A refrigerator's lever handle breaks the door seal by pushing against the cabinet. You design the slider that carries this push past the door's edge. Datum: the lever's pivot axis, x to the right, y rearward, z from the lever's mid-height.

- Lever: 34 mm high. Its heel bears at y = 6.7, out to x = −19, and drives the slider 7.3 mm rearward.
- Guide: a T-rail from y = 16.5 to 35. Its head is 28 mm high, from x = −16.3 to −13.8; its stem is 10.4 mm high. The handle's base, which carries it, stands from x = −7 to 12.
- Return spring: 5.6 mm outside, on x = −10.6, z = 0, front end at y = 9.2.
- Door: side at x = −12, front at y = 35, rear at y = 78. From x = −10.5 inward its inner panel lies on the rear and reaches y = 79.5.
- Cabinet face: y = 95. Land on it between x = −14 and −4, beside the seal.

The force is up to 60 N, 50 times a day for ten years. Hands touch it. 24,000 a year.

The slider has to wrap round a rail, pass the door's side and turn in behind it. Moulded glass-filled nylon does that in one piece and slides well.

A 2.5 mm plate, 34 mm high, runs outside the door from the lever's heel to y = 83. Flanges along its edges stiffen it and rest 0.6 mm off the door's side. Under load they lean on it: the heel pushes further out than the toe, and the guide's play, 0.2 mm at the plate and 0.3 mm at the lips over 18.5 mm of rail, would let the rear swing in by 0.2 + 0.5 × 43 / 18.5 = 1.4 mm. The door's side needs a strip of 0.25 mm polyethylene tape there, or the flanges will wear its paint. Two lips hook behind the rail's head with 0.3 mm of play. A side core in the mould forms them.

The guide ends at y = 27.5. After the full 7.3 mm it still clears the door's front by 0.2 mm. A tab at the front takes the heel on one side and the spring on the other.

Behind the door, a 3 mm wall leads in to a toe that ends at y = 93.5. It rests 1.5 mm off the cabinet, then pushes for 5.8 mm. The toe sits 8.9 mm from the plate's middle: 60 × 8.9 / 35 = 15 MPa, which is low for this nylon.

The outer face's edges and the toe's have a 0.5 mm radius, as hands touch them, and the four corners at the plate's ends a 0.5 mm bevel. The round at the front costs the slider no travel: the heel's corner moves in as the lever turns, and after 7.3 mm it bears at x = −√(19² + 6.7² − 14²) = −14.5, on the flat. The inner corner between plate and rear wall has a 1 mm radius: left sharp, it would at least double the stress there.

CAD program (CadQuery, mm):

```python
"""Pusher. The arm's outer cheek: the lever's heel slides it back, and its toe pushes the door off the cabinet."""

import cadquery as cq

DRAFT = 0.5
ARM_H = 34
ARM_SIDE = -19
ARM_SEAM = 6.7
ARM_WALL = 2.5
BASE_XS = (-7, 12)
PUSHER_END = 83
PUSHER_TOE = 93.5
EDGE_R = 0.5  # where hands touch
CORNER_R = 1  # between plate and rear wall, which the push bends


def pad(start, end, y0, y1, width, zs=(0,), draft=0):
    """Blocks centred on the heights zs, extruded along x from start to end and narrowing by the draft."""
    return (
        cq.Workplane("YZ", origin=(start, 0, 0))
        .pushPoints([((y0 + y1) / 2, z) for z in zs])
        .rect(y1 - y0, width)
        .extrude(end - start, taper=draft)
    )


PUSHER_LIP, PUSHER_GUIDE = (-13.5, 10), 27.5

inner, tip, half = ARM_SIDE + ARM_WALL, BASE_XS[0] - 0.4, ARM_H / 2
edges = [(ARM_WALL - ARM_H) / 2, (ARM_H - ARM_WALL) / 2]
lip_width = half - 1 - PUSHER_LIP[1]
lips = [s * (PUSHER_LIP[1] + lip_width / 2) for s in (-1, 1)]

# Diamonds, centred 1 mm outside the plate's corners, that bevel them by EDGE_R
corners = [(y, z) for y in (ARM_SEAM - 1, PUSHER_END + 1) for z in (-half - 1, half + 1)]
bevels = cq.Workplane("YZ", origin=(ARM_SIDE, 0, 0)).pushPoints(corners).polygon(4, 4 + 2 * EDGE_R).extrude(tip - ARM_SIDE)

result = (
    pad(inner, ARM_SIDE, ARM_SEAM, PUSHER_END, ARM_H, draft=DRAFT)
    .union(pad(inner, -12.6, ARM_SEAM, PUSHER_END, ARM_WALL, edges, DRAFT))
    .union(pad(inner, -11, ARM_SEAM, PUSHER_GUIDE, ARM_WALL, edges, DRAFT))
    .union(pad(PUSHER_LIP[0], -11, ARM_SEAM + 0.1, PUSHER_GUIDE - 0.1, lip_width, lips))
    .union(pad(inner, tip, ARM_SEAM, ARM_SEAM + ARM_WALL, 16, draft=DRAFT))
    .union(pad(inner, tip, PUSHER_END - 3, PUSHER_END, ARM_H, draft=DRAFT))
    .union(pad(tip - 3, tip, PUSHER_END - 1, PUSHER_TOE, ARM_H - 4).edges("|Y or >Y").fillet(EDGE_R))
    .faces("<X").edges().fillet(EDGE_R)
    .edges(cq.NearestToPointSelector((inner, PUSHER_END - 3, 0))).fillet(CORNER_R)
    .cut(bevels)
)
```
